- The pressure wall of a hydraulic drill chuck. Oil between it and a rubber sleeve squeezes the sleeve onto the jaws.
- Datum: z along the axis from the cap's inner face; the back's inner face is at 124.
- Cap and back each have a centring pilot 139.94 across and 3 long, pointing inward. Sixteen M8 screws on a 157 circle clamp all three together.
- The sleeve's ends seal in a 140 bore. Between them, from z = 12 to 112, oil must get in.
- Oil arrives through a 5 mm hole in the back's face, midway between two screws at a radius of 78.5, and is sealed there by an O-ring 6 × 2.
- The chuck turns in a housing bored to 182.
- Pressure: 200 bar, on and off with every regrip.
- 80 a year.

A thick ring between cap and back does this, turned from 42CrMo4 tube for the pulsing pressure, and blackened.

It is 140 inside, 174 outside and 130 long, so that it reaches 3 over each pilot and is centred by both. In the housing it has 4 of room all round.

The screw holes decide the wall. At 9 mm in a wall of 17 they leave 4 inside and 4 outside. If those 8 mm carried the hoop load alone, they would see 20 × 70 / 8 = 175 MPa. A thinner wall would lose webs first, and there the pulses do their harm. The long holes are drilled from both ends.

The oil way, 5 across, runs in from the back's side to z = 92 and meets a cross hole into the bore. The cross hole is drilled from outside and closed by an M6 plug. A seat 10 wide and 1.5 deep squeezes the O-ring by a quarter.

The part in OpenSCAD (millimetres):

```openscad
// Chuck shell.

$fn = 96;

CHUCK_L = 124;
CHUCK_D = 174;
CHUCK_BORE = 140;
CHUCK_PCD = 157;
PILOT_L = 3;
CHUCK_SCREWS = 16;
OIL_WAY_D = 5;
OIL_PLUG = [6, 5];
FACE_RING_SEAT = [10, 1.5];
CLEAR_M8 = 9;

PLUG_SEAT = OIL_PLUG[1] + 2;
SHELL_END = CHUCK_L + PILOT_L;
SHELL_WAY_Z = CHUCK_L - 32;

r = CHUCK_BORE / 2;
R = CHUCK_D / 2;
bore_chamfer = 0.8;
rim_chamfer = 1;
eps = 0.01;

// A hole of that depth into the work, down from the origin.
module hole(d, depth) {
    translate([0, 0, -depth])
        cylinder(d = d, h = depth + eps);
}

// A place whose z points out of the work.
module shell_plug() {
    translate([0, R, SHELL_WAY_Z])
        rotate([-90, 0, 0])
            children();
}

module face_mouth() {
    translate([0, CHUCK_PCD / 2, SHELL_END])
        children();
}

module body() {
    rotate_extrude($fn = 384)
        polygon([
            [r + bore_chamfer, -PILOT_L],
            [R - rim_chamfer, -PILOT_L],
            [R, -PILOT_L + rim_chamfer],
            [R, SHELL_END - rim_chamfer],
            [R - rim_chamfer, SHELL_END],
            [r + bore_chamfer, SHELL_END],
            [r, SHELL_END - bore_chamfer],
            [r, -PILOT_L + bore_chamfer]
        ]);
}

module chuck_bolts() {
    for (k = [0 : CHUCK_SCREWS - 1])
        rotate([0, 0, (k + 0.5) * 360 / CHUCK_SCREWS])
            translate([CHUCK_PCD / 2, 0, -PILOT_L - 1])
                cylinder(d = CLEAR_M8, h = SHELL_END + PILOT_L + 2);
}

difference() {
    body();
    chuck_bolts();
    face_mouth() hole(OIL_WAY_D, SHELL_END - SHELL_WAY_Z + 1);
    shell_plug() hole(OIL_WAY_D, (CHUCK_D - CHUCK_BORE) / 2 + 1);
    shell_plug() hole(OIL_PLUG[0], PLUG_SEAT);  // M6
    face_mouth() hole(FACE_RING_SEAT[0], FACE_RING_SEAT[1]);
}
```
